Design the fork body for a stacker that lifts 1,400 kg on two forks. Each carries 6.9 kN, spread over a 1,200 mm long pallet from the fork face forward. Openings in the pallet are 227.5 wide and 100 high.

Lowered, the fork covers a fixed leg 136 mm wide whose top is 82 above the floor; the fork's top must not stand higher than 90. Inside each flank, from the heel to 714 ahead of the fork face, goes a stiffening bar 12 thick and 40 high, and bar and leg need 4 mm between them. A rib under the top strengthens the heel.

At the heel, a bar 40 mm deep lies on the fork's top from 6 to 46 behind the face, between blocks that leave 144 mm. A sensor block 44 wide is welded into the tip, against the underside of the top, from 1,048 to 1,093 ahead of the fork face. 400 a year.

Between leg and height limit there are 8 mm for the top, so a solid fork is out. A channel over the leg works: 6 mm S355 leaves 2 mm of air, and 60 mm flanges give the depth. Width follows from the inside: 136 + 2 x (4 + 12 + 6) = 180 mm, which leaves 47 mm of play in the opening.

Where the bars end, the channel is on its own. There 0.68 kN m over 11,500 mm³ gives 59 MPa.

It is laser-cut and bent with an 8 mm inner radius. The fork is 1,150 long. Over the last 160 mm it tapers to 60 wide and 42 deep, so that it finds the opening when the truck is off line; at the sensor block's front, 57 mm behind the tip, there are still 90 mm inside, 73 of them flat between the bends, which takes its 44. The tapered flanges are flaps of their own, and the slits beside them are welded shut. At the heel the top runs on as a 143 mm tongue, for welding under the bar.

CAD program (CadQuery, mm):

```python
"""Fork. Origin on its top at the fork face. The flanges butt on the heel blocks; the top runs on under the heel bar."""

import math
import cadquery as cq

PZ = cq.Vector(0, 0, 1)
FORK_L, FORK_W, FORK_H, FORK_T, FORK_R = 1150, 180, 60, 6, 8
NOSE_L, NOSE_W, NOSE_H = 160, 60, 42
FORK_BAR_T = 12
APRON_T = 6
HEEL_T = 40
HEEL_Y, FORK_INSIDE = APRON_T + HEEL_T, FORK_W / 2 - FORK_T - FORK_BAR_T

bend, taper = FORK_R + FORK_T, math.atan((FORK_W - NOSE_W) / 2 / NOSE_L)
flat = [
    (FORK_W / 2 - bend, APRON_T),
    (FORK_W / 2 - bend, NOSE_L - FORK_L + bend * math.tan(taper / 2)),
    (NOSE_W / 2 - bend / math.cos(taper), -FORK_L),
]
relief, closing = FORK_T / 2, 3.5  # the slit between shank and nose is welded shut, but drawn open

# Right half of the top
half = (
    cq.Workplane("XY", origin=(0, 0, -FORK_T))
    .polyline([(0, HEEL_Y), (FORK_INSIDE - 0.5, HEEL_Y), (FORK_INSIDE - 0.5, APRON_T), *flat, (0, -FORK_L)])
    .close()
    .extrude(FORK_T)
)

# Bent flanges of shank and nose, each drawn at the kink with x outward and y up
heel, kink, tip = (cq.Vector(x, y, 0) for x, y in flat)
for end, short, turn in ((heel, 0, -1), (tip, FORK_T, 1)):
    way = (end - kink).normalized()
    plane = cq.Plane(origin=kink + way * relief, xDir=way.cross(PZ) * -turn, normal=way * turn)
    flange = (
        cq.Workplane(plane)
        .moveTo(bend, -FORK_H)
        .lineTo(bend, -bend)
        .tangentArcPoint((0, 0), relative=False)
        .lineTo(-1, 0)
        .lineTo(-1, -FORK_T)
        .lineTo(0, -FORK_T)
        .tangentArcPoint((FORK_R, -bend), relative=False)
        .lineTo(FORK_R, -FORK_H)
        .close()
        .extrude(turn * ((end - kink).Length - relief - short))
    )
    lip = (
        cq.Workplane(plane)
        .moveTo((FORK_R + bend) / 2, -(FORK_H + bend + FORK_T) / 2)
        .rect(FORK_T, FORK_H - bend - FORK_T)
        .extrude(-turn * closing)
    )
    half = half.union(flange).union(lip)

# The nose flange rises to the tip
way = (tip - kink).normalized()
run = (tip - kink).Length
rise = (
    cq.Workplane(cq.Plane(origin=kink, xDir=way, normal=way.cross(PZ)))
    .polyline([(relief + 10, -FORK_H), (run, -FORK_H), (run, -NOSE_H)])
    .close()
    .extrude(bend + 1, both=True)
)
half = half.cut(rise)

result = half.union(half.mirror("YZ"))
```
